Please design the cover of a gel-filled power module, which also backs its M8 terminals. Datum: centre of the module's underside, z up.

- Frame: rim at z 20, 249.6 x 88.6 outside, cut back to x ±29.8 at the mounting screws, opening 55.4 x 243. Its inner wall, x ±27.5, has pockets 8 wide and 0.9 deep at y ±39, ±117, upper edge z 6.3. Towers 26 wide rise past the rim outside x 27.5: left y 97.5, 58.5; right 97.5, 19.5.
- Mounting screws: 10 mm washers at x ±36.5, y 0, ±39, ±78, ±117, driven from above.
- Copper tabs, 1.5 thick, upright during fitting: x -11.25, y -107, -70, -33, 4, 18 wide; x 11.25, y 50, 36 wide. They then fold across x 0, tops at z 38.
- M8 bolts at y -107, -70, -33, 4, 41, 59 reach z 24 through loose nuts, 13 across flats.
- Gel: z 17.5, swelling 1.45.

Neighbouring tabs differ by 1200 V: 30 mm over the surface. Range -40 to 125 °C; 20,000 yearly.

The tabs must pass through the lid and then fold down on it, so a ridge 30 mm wide rises to z 36, with a slot for each tab. The slots give 0.5 mm of play all round.

Each bolt has a hexagonal pocket, 13.3 mm across flats, that stops the nut from turning. Below it a blind well ends at z 21.5, 2.5 mm under the bolt's tip. Raised rests carry the folded tabs.

Tabs are 19 mm apart. Three grooves between each pair, 11 mm deep and open at both sides, stretch the surface path to 11 + 15 + 11 = 37 mm.

It is injection moulded in PPS with 40 % glass, hollow under the ridge to keep the walls even. The underside at z 19 clears the gel by 1.5 mm.

Eight hooks hold it without screws. Each bends 0.6 mm over 13 mm, which strains its 1.2 mm root by 0.6 %. Sloped barbs lead them in.

The part in CadQuery (millimetres):

```python
"""Lid."""

from math import cos, radians, tan
import cadquery as cq

LENGTH, WIDTH, HEIGHT = 250, 89, 38
WALL, THIN_WALL, DRAFT, PLAY = 2, 1.5, 0.75, 0.3
CORNER_R, INNER_R, EDGE_R = 2.5, 1, 0.5
SLOPE = tan(radians(DRAFT))
BASE_T = 3
TILES = 6
PITCH = 39
ROW_X = 36.5
MOUNTS = [(k - TILES / 2) * PITCH for k in range(TILES + 1)]
CELLS = [y + PITCH / 2 for y in MOUNTS[:-1]]  # two lobes at each
FRAME_Z = 20
RECESS_W = 13
LOBE_W, WAIST_X = PITCH - RECESS_W, ROW_X - RECESS_W / 2
TOWERS = [(-1, CELLS[5]), (-1, CELLS[4]), (1, CELLS[5]), (1, CELLS[3])]
M8_D, M8_POCKET, M8_SEAT_Z, M8_WELL_Z = 8, 13.3, 29.5, 21.5
DECK_Z, RIDGE_W, RIDGE_L, RIDGE_Y, RIDGE_Z = 21, 30, 196, -25.5, 36
GROOVES, GROOVE_W, GROOVE_PITCH, GROOVE_Z = 3, 3, 6, 25
SPIGOT_X, SPIGOT_L, SPIGOT_Z = 27.4, 242, DECK_Z - WALL
CUP_WALL, REST_W, SLOT_PLAY = 1.8, 17, 0.5
HOOKS = [(side, y) for side in (-1, 1) for y in MOUNTS[::2]]
HOOK_W, HOOK_T, HOOK_END_T, HOOK_END_Z, BARB, BARB_Z = 6, 1.2, 0.85, 4, 0.75, 6
BAR_T = 1.5
RISER_X = 11.25
TAB_W = 18
TAB_PITCH, FIRST_TAB, OUTPUT_Y = 37, -107, 50
DC_TABS = [FIRST_TAB + k * TAB_PITCH for k in range(4)]
BOLTS = [*DC_TABS, OUTPUT_Y - TAB_W / 2, OUTPUT_Y + TAB_W / 2]
PLUS = (-1, DC_TABS[1::2], TAB_W)  # side, tabs and tab width
MINUS = (-1, DC_TABS[::2], TAB_W)
OUTPUT = (1, [OUTPUT_Y], 2 * TAB_W)
BARS = (PLUS, MINUS, OUTPUT)


def block(x0, x1, length, z0, z1, radius=INNER_R):
    """A rounded block, of these sizes at z0 and drafted toward z1."""
    profile = cq.Sketch().rect(x1 - x0, length).vertices().fillet(radius)
    plane = cq.Plane(((x0 + x1) / 2, 0, z0), (1, 0, 0), (0, 0, z1 - z0))
    return cq.Workplane(plane).placeSketch(profile).extrude(abs(z1 - z0), taper=DRAFT)


def post(across, z0, z1, hexagon=False):
    """A round or six-sided post, of this size at z0 and drafted toward z1."""
    base = cq.Workplane(cq.Plane((0, 0, z0), (1, 0, 0), (0, 0, z1 - z0)))
    profile = base.polygon(6, across / cos(radians(30))) if hexagon else base.circle(across / 2)
    return profile.extrude(abs(z1 - z0), taper=DRAFT)


def nut_pocket(top, wall=0):
    """A nut's pocket with the bolt's well; with a wall, the cup round them."""
    pocket = post(M8_POCKET + 2 * wall, top, M8_SEAT_Z - wall, hexagon=True)
    well = post(M8_D + 2 * (PLAY + SLOPE * M8_D + wall), top, M8_WELL_Z - wall)
    return pocket.union(well)


def plate(inset, z0, z1):
    """The case from above: six lobes a side, screw recesses between them, open corners."""
    waist, edge, end = WAIST_X - inset, WIDTH / 2 - inset, LENGTH / 2 - inset
    lobe = LOBE_W / 2 - inset
    outline = (
        cq.Workplane("XY", origin=(0, 0, z0))
        .moveTo(0, -end)
        .lineTo(waist, -end)
        .lineTo(waist, MOUNTS[0])
    )
    for y in CELLS:
        outline = (
            outline.tangentArcPoint((ROW_X, y - lobe), relative=False)
            .lineTo(edge, y - lobe)
            .lineTo(edge, y + lobe)
            .lineTo(ROW_X, y + lobe)
            .tangentArcPoint((waist, y + PITCH / 2), relative=False)
        )
    return (
        outline.lineTo(waist, end)
        .lineTo(0, end)
        .close()
        .extrude(z1 - z0)
        .mirror("YZ", union=True)
        .edges("|Z and (<X or >X or <Y or >Y)")
        .fillet(CORNER_R - inset)
    )


def hook():
    """A tapered snap arm under the lid; its barb points outward and has a sloping lead-in."""
    return (
        cq.Workplane("XZ", origin=(0, HOOK_W, 0))
        .polyline([(0, SPIGOT_Z), (-HOOK_T, SPIGOT_Z), (-HOOK_END_T, HOOK_END_Z), (0, HOOK_END_Z),
                   (BARB, BARB_Z - EDGE_R), (BARB, BARB_Z), (0, BARB_Z)])
        .close()
        .extrude(2 * HOOK_W)
        .intersect(block(-HOOK_W, HOOK_W, HOOK_W, FRAME_Z, BASE_T))  # draft on its sides
    )


half, roof = RIDGE_W / 2, RIDGE_Z - WALL
between = [y + TAB_PITCH / 2 for y in DC_TABS]

# the rim lies on the frame
lid = plate(SLOPE * (FRAME_Z - BASE_T), FRAME_Z, DECK_Z).faces(">Z").edges().fillet(EDGE_R)

# notches round the towers
for side, y in TOWERS:
    tower = cq.Workplane("XY", origin=(side * WIDTH / 2, y, FRAME_Z))
    lid = lid.cut(
        tower.box(WIDTH - 2 * SPIGOT_X, LOBE_W + PLAY, WALL, centered=(True, True, False))
        .edges("|Z")
        .fillet(CORNER_R)
    ).cut(
        tower.box(WIDTH - 2 * (WAIST_X + CORNER_R), PITCH, WALL, centered=(True, True, False))
    )

spigot = (
    cq.Workplane("XY", origin=(0, 0, SPIGOT_Z))
    .box(2 * SPIGOT_X, SPIGOT_L, FRAME_Z - SPIGOT_Z, centered=(True, True, False))
    .edges("|Z")
    .fillet(INNER_R)
)
ridge = block(-half, half, RIDGE_L, DECK_Z, RIDGE_Z, CORNER_R).translate((0, RIDGE_Y, 0))
lid = lid.union(spigot).union(ridge)
deck = lid.faces("|Z").faces(">Z[-2]").val()
crown = lid.faces(">Z").val()
lid = lid.newObject(deck.innerWires()[0].Edges() + crown.Edges()).fillet(EDGE_R)

# the ridge is hollow, with a wall round each group of grooves
hollow = block(WALL - half, half - WALL, RIDGE_L - 2 * WALL, SPIGOT_Z, roof).translate((0, RIDGE_Y, 0))
groove_wall = block(-half, half, TAB_PITCH - TAB_W - 4 * PLAY, roof, GROOVE_Z - THIN_WALL)
for y in between:
    hollow = hollow.cut(groove_wall.translate((0, y, 0)))
lid = lid.cut(hollow.edges(">Z").fillet(EDGE_R))

# creepage grooves between the power faces
groove_end = GROOVE_W / 2 - SLOPE * (RIDGE_Z - GROOVE_Z)
groove = (
    cq.Workplane("YZ", origin=(-RIDGE_W, 0, 0))
    .polyline([(-GROOVE_W / 2, RIDGE_Z), (-groove_end, GROOVE_Z),
               (groove_end, GROOVE_Z), (GROOVE_W / 2, RIDGE_Z)])
    .close()
    .extrude(2 * RIDGE_W)
    .edges("|X and <Z")
    .fillet(INNER_R)
)
for y in between:
    for k in range(GROOVES):
        lid = lid.cut(groove.translate((0, y + (k - (GROOVES - 1) / 2) * GROOVE_PITCH, 0)))

# a rest round each nut bears the folded tab
rest = block(-REST_W / 2, REST_W / 2, REST_W, RIDGE_Z, HEIGHT - BAR_T)
cup = nut_pocket(roof, CUP_WALL)
pocket = nut_pocket(HEIGHT - BAR_T)
for y in BOLTS:
    lid = (
        lid.union(rest.translate((0, y, 0)))
        .union(cup.translate((0, y, 0)))
        .cut(pocket.translate((0, y, 0)))
    )

# slots that pass the upright tabs
for side, tabs, tab_w in BARS:
    lid = lid.cut(
        cq.Workplane("XY", origin=(0, 0, roof - WALL))
        .pushPoints([(side * RISER_X, y) for y in tabs])
        .rect(BAR_T + 2 * SLOT_PLAY, tab_w + 2 * SLOT_PLAY)
        .extrude(2 * WALL)
    )

arm = hook()
for side, y in HOOKS:
    lid = lid.union(
        arm.rotate((0, 0, 0), (0, 0, 1), 90 - 90 * side).translate((side * SPIGOT_X, y, 0))
    )

result = lid
```
